The left arm of a slab lifter's handle slides in a fixed square socket with a 37 mm bore and carries the tilt valve. With the handle pushed in, count from a datum on the socket's axis: the socket runs from 56 mm behind to 330 mm ahead, the 20 mm round handlebar crosses at 632 mm, and the valve's 30 x 64 mm base sits on top, centred at 575 mm. Its M4 screws are at 550 and 600 mm, 9 mm right and left of the middle. The arm draws out 200 mm, stopped in a floor slot 13 mm wide that runs from 60 to 270 mm. A push on the handlebar can load this arm with 750 N. 100 a year.

Drawn out, the handlebar is 502 mm beyond the socket's mouth, so 750 N bends the arm by about 376 N m. A 35 x 35 x 4 tube in S355 has a section modulus of 4.19 cm³ and sees 90 MPa. It also slides in the 37 mm bore with 1 mm a side.

The tube is sawn from 30 mm behind the datum to 650 mm ahead, which keeps 160 mm in the socket at full reach. The rear end has a 1 mm bevel so that it enters easily.

A 20.3 mm cross hole takes the handlebar, which is welded in. In the floor, an M6 thread at 65 mm holds the stop screw; its 10 mm head runs the slot's 210 mm with 200 mm of travel. The valve's two M4 threads are cut straight into the top wall, 4 mm thick, within the flat between the corner radii.

CAD program (CadQuery, mm):

```python
"""Joystick arm."""

import cadquery as cq

SIDES = (-1, 1)
M4 = 4
M6 = 6
LEAD_IN = 1  # on the rear end, which is pushed into the socket
HANDLE_W, HANDLE_H, HANDLE_WALL, HANDLE_R = 35, 35, 4, 6
HANDLE_REAR, HANDLE_FRONT = -30, 650
HANDLE_STOP = 65
BAR_HOLE = 20.3
BAR_AT = 632
JOYSTICK_AT = 575
JOYSTICK_SCREWS = (9, 25)


def rounded_bar(w, h, r):
    """A length of rounded rectangular bar along z."""
    return (
        cq.Workplane("XY", origin=(0, 0, HANDLE_REAR))
        .rect(w, h)
        .extrude(HANDLE_FRONT - HANDLE_REAR)
        .edges("|Z")
        .fillet(r)
    )


# A length of rectangular tube along z, with the outer edge of its rear end bevelled
bore = rounded_bar(HANDLE_W - 2 * HANDLE_WALL, HANDLE_H - 2 * HANDLE_WALL, HANDLE_R - HANDLE_WALL)
arm = rounded_bar(HANDLE_W, HANDLE_H, HANDLE_R).faces("<Z").edges().chamfer(LEAD_IN).cut(bore)

# Holes, with their threads at the major diameter
bar_hole = cq.Workplane("YZ").center(0, BAR_AT).circle(BAR_HOLE / 2).extrude(HANDLE_W, both=True)
stop_hole = cq.Workplane("XZ").center(0, HANDLE_STOP).circle(M6 / 2).extrude(HANDLE_H)
joystick_holes = (
    cq.Workplane("XZ")
    .pushPoints([(side * JOYSTICK_SCREWS[0], JOYSTICK_AT - side * JOYSTICK_SCREWS[1]) for side in SIDES])
    .circle(M4 / 2)
    .extrude(-HANDLE_H)
)

result = arm.cut(bar_hole).cut(stop_hole).cut(joystick_holes)
```
